Design the upper half of the root that holds a quadcopter's arm tube and lets the arm fold. Datum: the tube's axis is x (outward), and the vertical pivot crosses it at x = 0.

The tube is 16 mm across, begins at x = -10, and has a 4.2 mm cross hole on the pivot. Leads run inside it, so nothing may cross its middle 11 mm. The half below offers M3 threads at x = -5 and 19, y = ±11. Above lies a 2 mm hub plate, its underside 12.5 mm over the axis, with an 8 mm pivot hole. A 4 mm lock pin comes down through the plate 30 mm from the pivot, at 22.5° to the tube; the arm swings 45° and must lock at both ends.

A hard landing gives 24 N m of bending at the pivot. The pin pushes with 260 N. We need 240 a year.

The tube seat, the pivot and the lock holes must agree, so I mill the half from 6061 and anodise it. The block is 42 x 30 mm. Its top face is 12.4 mm above the axis, which leaves 0.1 mm of play under the plate.

No bolt may cross the tube, so the pivot is a 7.9 mm trunnion on the top face. It ends 0.1 mm above the plate, so a washer screwed onto it does not pinch the plate. An M4 thread runs down its middle; a screw of the right length enters the tube's cross hole and fixes its rotation.

The half stops 0.2 mm short of the tube's axis, so the screws squeeze the tube before the halves can meet. Their rows are 24 mm apart: 24 N m makes about 1,000 N a row, 500 N a screw, even without help from the plate. Counterbores 3.4 mm deep sink the heads below the sliding face. Two 4.1 mm lock holes, 45° apart about the pivot, serve the two positions.

The part in build123d (millimetres):

```python
"""Upper clamp."""

import math
from build123d import *

M3_CLEAR = 3.2
SHEET = 2
ARM_FOLD = 45
HUB_GAP = 25
CLAMP_FROM, CLAMP_TO, CLAMP_W = -10, 32, 30  # along the arm, from the pivot
CLAMP_SPLIT, CLAMP_PLAY, CLAMP_ROW, CLAMP_SINK = 0.4, 0.1, 11, 3.4
CLAMP_SCREWS = [(x, y) for x in (-5, 19) for y in (-CLAMP_ROW, CLAMP_ROW)]
TRUNNION_D = 7.9
TRUNNION_END = HUB_GAP / 2 + SHEET + 0.1
LOCK_R = 30
LOCK_HOLE = 4.1
TUBE_D = 16
UP = (Align.CENTER, Align.CENTER, Align.MIN)
CUT = Mode.SUBTRACT
SIDES = (-1, 1)


def facing(at, way):
    """A place whose z axis points along way."""
    return Location(Plane(origin=at, z_dir=way))


def turned(x, y, angle):
    a = math.radians(angle)
    return x * math.cos(a) - y * math.sin(a), x * math.sin(a) + y * math.cos(a)


LOCK_HOLES = [turned(LOCK_R, 0, side * ARM_FOLD / 2) for side in SIDES]  # in the clamp: one meets the pin when the arm is spread, the other when it is folded


def clamp_half(height):
    """Half a root clamp: the tube's axis is x, the pivot is z, and the outer face lies at z = -height."""
    with BuildPart() as half:
        with BuildSketch(Plane.XY.offset(-height)):
            with Locations(((CLAMP_FROM + CLAMP_TO) / 2, 0)):
                RectangleRounded(CLAMP_TO - CLAMP_FROM, CLAMP_W, 3)
        extrude(amount=height - CLAMP_SPLIT / 2)
        Cylinder(TUBE_D / 2, 3 * CLAMP_TO, rotation=(0, 90, 0), mode=CUT)
        with Locations((0, 0, -TRUNNION_END)):
            Cylinder(TRUNNION_D / 2, TRUNNION_END - height, align=UP)
        chamfer(half.edges().group_by(Axis.Z)[0], 0.3)
        Hole(4 / 2)  # M4
        with Locations(*LOCK_HOLES):
            Hole(LOCK_HOLE / 2)
    return half.part


with BuildPart() as clamp:
    add(clamp_half(HUB_GAP / 2 - CLAMP_PLAY))
    with Locations(*(facing((x, y, CLAMP_PLAY - HUB_GAP / 2), (0, 0, -1)) for x, y in CLAMP_SCREWS)):
        CounterBoreHole(M3_CLEAR / 2, 5.8 / 2, CLAMP_SINK)

result = clamp.part
```
